A truck's 52 kg battery stands on a tray with its back 5 mm from a steel wall. It is 470 tall but only 178 deep, so its top must be held when the truck brakes at up to 4 m/s².

- The battery's top has two M6 threads, 12 deep and 110 apart, 38 mm from the wall.
- The wall has two M6 threads, also 110 apart, 26 mm above the battery's top.
- An electrical panel begins 53 mm above the battery's top.
- Terminals begin about 130 mm from the wall.
- The battery is exchanged from the front, so the part must come off from the front and above with one key.

Dry hall, 300 trucks a year, one part in each.

One bent angle reaches both pairs of threads. Its upright leg is screwed to the wall from the front, its level leg to the battery from above, all with M6.

I use 3 mm S235, laser-cut, bent once and zinc-plated. Braking pulls with 52 × 4 = 208 N. At worst all of it acts 29 mm below the wall screws, when these sit at the top of their slots: 6.0 N m over 190 mm³, as the two slots leave 126.8 mm of width, or 32 MPa.

The part is 140 mm wide, 15 beyond each screw. The upright leg is 38 mm high, so 15 mm stays free under the electrical panel. The level leg reaches 52 mm from the wall, far short of the terminals. Round holes of 6.6 mm would give an M6 screw only 0.3 mm each way. That is too little: a welded wall and a 470 mm battery case can be 1 or 2 mm out. So the wall holes are upright slots of 6.6 × 12 mm, for 3 mm up or down, and the battery holes 10 mm rounds, for 2 mm every way. A washer of 20 × 1.5 mm under each head covers slot or hole, and the screws are M6 × 12, which go 7.5 mm into the battery.

The model, in build123d:

```python
"""Battery clamp, drawn where it sits in the truck: the wall's face is at y = 239, the battery's top at z = 822, and the front is toward -y."""

import math
from build123d import *

CLEAR = {3: 3.4, 4: 4.5, 5: 5.5, 6: 6.6, 8: 9, 10: 11, 12: 13.5, 16: 17.5}  # clearance holes by thread
SHEET = 2  # panels and light brackets
BRACKET = 3  # loaded brackets
DECK_Z, DECK_T = 330, 20
DECK_TOP = DECK_Z + DECK_T
BULKHEAD_T = 6
RAIL_D = 120
OUTER_Y = 305
MAST_FRONT = OUTER_Y - RAIL_D / 2
BATTERY_X = (-362, -127)
BATTERY_H = 470
BATTERY_SCREW_X = (-55, 55)
BATTERY_HOLE = 10  # under a 20 mm washer; gives an M6 screw 2 every way
WALL_SLOT = 12  # upright, under a 20 mm washer; gives an M6 screw 3 up or down
BATTERY_TOP = DECK_TOP + SHEET + BATTERY_H
ADD = Mode.ADD
CUT = Mode.SUBTRACT
ON = (Align.CENTER, Align.CENTER, Align.MIN)


def sin(angle):
    return math.sin(math.radians(angle))


def cos(angle):
    return math.cos(math.radians(angle))


def outline(corners, mode=ADD):
    """Sketches a closed outline through (x, y) or (x, y, radius) corners."""
    points, edges, ends = [Vector(*c[:2]) for c in corners], [], []
    for k, corner in enumerate(corners):
        point, r = points[k], corner[2] if len(corner) > 2 else 0
        back, ahead = (points[k - 1] - point).normalized(), (points[(k + 1) % len(points)] - point).normalized()
        half = back.get_angle(ahead) / 2
        ends.append([point + way * (r * cos(half) / sin(half)) for way in (back, ahead)])
        if r:
            edges.append(Edge.make_three_point_arc(ends[k][0], point + (back + ahead).normalized() * (r / sin(half) - r), ends[k][1]))
    edges += [Edge.make_line(a[1], b[0]) for a, b in zip(ends, ends[1:] + ends[:1]) if (a[1] - b[0]).length > 1e-6]
    face = Face(Wire(edges))
    add(face if face.normal_at().Z > 0 else -face, mode=mode)


def rod(d, start, end, mode=ADD):
    way = Vector(end) - Vector(start)
    with Locations(Plane(start, z_dir=way)):
        Cylinder(d / 2, way.length, align=ON, mode=mode)


def folded(path, t, r, plane, width):
    """A strip folded along path, which is its left face, with inside radius r; it runs along the plane's normal over width."""
    points = [Vector(*p) for p in path]
    ways = [(b - a).normalized() for a, b in zip(points, points[1:])]
    left, right = [], []
    for point, a, b in zip(points, [ways[0], *ways], [*ways, ways[-1]]):
        other = point + Vector(a.Y + b.Y, -a.X - b.X) * (t / (1 + a.dot(b)))
        turn = a.cross(b).Z
        radii = [(), ()] if abs(turn) < 1e-6 else [(r,), (r + t,)] if turn > 0 else [(r + t,), (r,)]
        left.append((point.X, point.Y, *radii[0]))
        right.append((other.X, other.Y, *radii[1]))
    with BuildSketch(plane.offset(min(width))) as section:
        outline(left + right[::-1])
    extrude(section.sketch, abs(width[1] - width[0]), dir=plane.z_dir)


BULKHEAD_Y = MAST_FRONT - BULKHEAD_T
BATTERY_SCREWS = [sum(BATTERY_X) / 2 + x for x in BATTERY_SCREW_X]

with BuildPart() as clamp:
    folded([(BULKHEAD_Y, BATTERY_TOP + 38), (BULKHEAD_Y, BATTERY_TOP), (BULKHEAD_Y - 52, BATTERY_TOP)], BRACKET, BRACKET, Plane.YZ, (BATTERY_SCREWS[0] - 15, BATTERY_SCREWS[1] + 15))
    for x in BATTERY_SCREWS:
        rod(BATTERY_HOLE, (x, BULKHEAD_Y - 38, BATTERY_TOP), (x, BULKHEAD_Y - 38, BATTERY_TOP + BRACKET), CUT)
    with BuildSketch(Plane.XZ.offset(-BULKHEAD_Y)):
        with Locations(*[(x, BATTERY_TOP + 26) for x in BATTERY_SCREWS]):
            SlotOverall(WALL_SLOT, CLEAR[6], rotation=90)
    extrude(amount=BRACKET, mode=CUT)

result = clamp.part
```
